A lift-off wire basket rests on hooks along two slides, four a side. This is the foremost hook, and the only one that locates the basket sideways, to within 0.3 mm.

Measure x from the runner's flat face towards the basket and z from the slide's centre line. The face is flat for z ±9.3. The basket's carrier wire, 5 mm thick, runs along the slide at x 7, z -6.7. Above it lie 2.5 mm floor wires at 20 mm pitch, from z -4.25 to -1.75, with one gap centred on the hook. The basket must also be located lengthwise by them.

A plastic clip snaps through hook and runner at z 5; the runner's window for it is 5.4 × 4 mm. At worst one hook carries a slide's whole 116 N, half of the 220 N load and of the basket's own 11 N. A slam adds 135 N lengthwise. The basket drops in from above. Damp kitchen; 240,000 hooks a year.

The shape is a J, stamped from 1.2 mm S355 strip: a back on the runner, a foot under the wire and a lip in front. It is welded to the runner, and both are then zinc plated together.

The lip's inner face is at x 9.75 and the wire's edge at 9.5, which leaves 0.25 mm. The hook on the other slide limits the opposite way.

The lip rises to z 0, through the gap between two floor wires. The hook is 16 mm wide in a 17.5 mm gap, so the basket has 0.75 mm of play each way lengthwise. The lip's top corners are rounded to 3 mm, so that it finds its way in as the basket comes down.

With 116 N on this one hook, the foot sees 116 × 6.4 / 3.84 = 193 MPa, 54% of the yield. The clip's window is 4.8 mm high against 4 in the runner, so a small error in welding doesn't block the clip.

The model, in CadQuery:

```python
"""Front hook."""

import cadquery as cq

FLOOR_Z = -4.25  # underside of the cross wires
CARRIER_D = 5
SET_DOWN = 0.04  # wires sink in some hundredths at a weld
HOOK_T, HOOK_R, HOOK_W, HOOK_TOP = 1.2, 1.2, 16, 9.5
CLOSE_PLAY = 0.25
LIP_TOP, LIP_R = 0, 3  # each hook's lip finds its way between two floor wires, so that all share the blows at the stops
CARRIER_OUT = 7
CARRIER_Z = FLOOR_Z - CARRIER_D / 2 + SET_DOWN
CLIP_Z = 5
WINDOW_L = 5.4
HOOK_WINDOW_H = 4.8
WINDOW_R = 0.6

play = CLOSE_PLAY

# inner faces of the foot and the lip
foot, lip = CARRIER_Z - CARRIER_D / 2, CARRIER_OUT + CARRIER_D / 2 + play
outer_r = HOOK_R + HOOK_T

hook = (
    cq.Workplane("XZ", origin=(0, HOOK_W / 2, 0))
    .moveTo(0, HOOK_TOP)
    .lineTo(0, foot + HOOK_R)
    .tangentArcPoint((outer_r, -outer_r))
    .lineTo(lip - HOOK_R, foot - HOOK_T)
    .tangentArcPoint((outer_r, outer_r))
    .lineTo(lip + HOOK_T, LIP_TOP)
    .lineTo(lip, LIP_TOP)
    .lineTo(lip, foot + HOOK_R)
    .tangentArcPoint((-HOOK_R, -HOOK_R))
    .lineTo(HOOK_T + HOOK_R, foot)
    .tangentArcPoint((-HOOK_R, HOOK_R))
    .lineTo(HOOK_T, HOOK_TOP)
    .close()
    .extrude(HOOK_W)
)

# corners of the lip
hook = (
    hook.edges()
    .filter(lambda e: abs(e.Center().z - LIP_TOP) < 0.01 and abs(e.Center().y) > HOOK_W / 2 - 0.01)
    .fillet(LIP_R)
)

window = (
    cq.Workplane("YZ", origin=(0, 0, CLIP_Z))
    .placeSketch(cq.Sketch().rect(WINDOW_L, HOOK_WINDOW_H).vertices().fillet(WINDOW_R))
    .extrude(HOOK_T)
)

result = hook.cut(window)
```
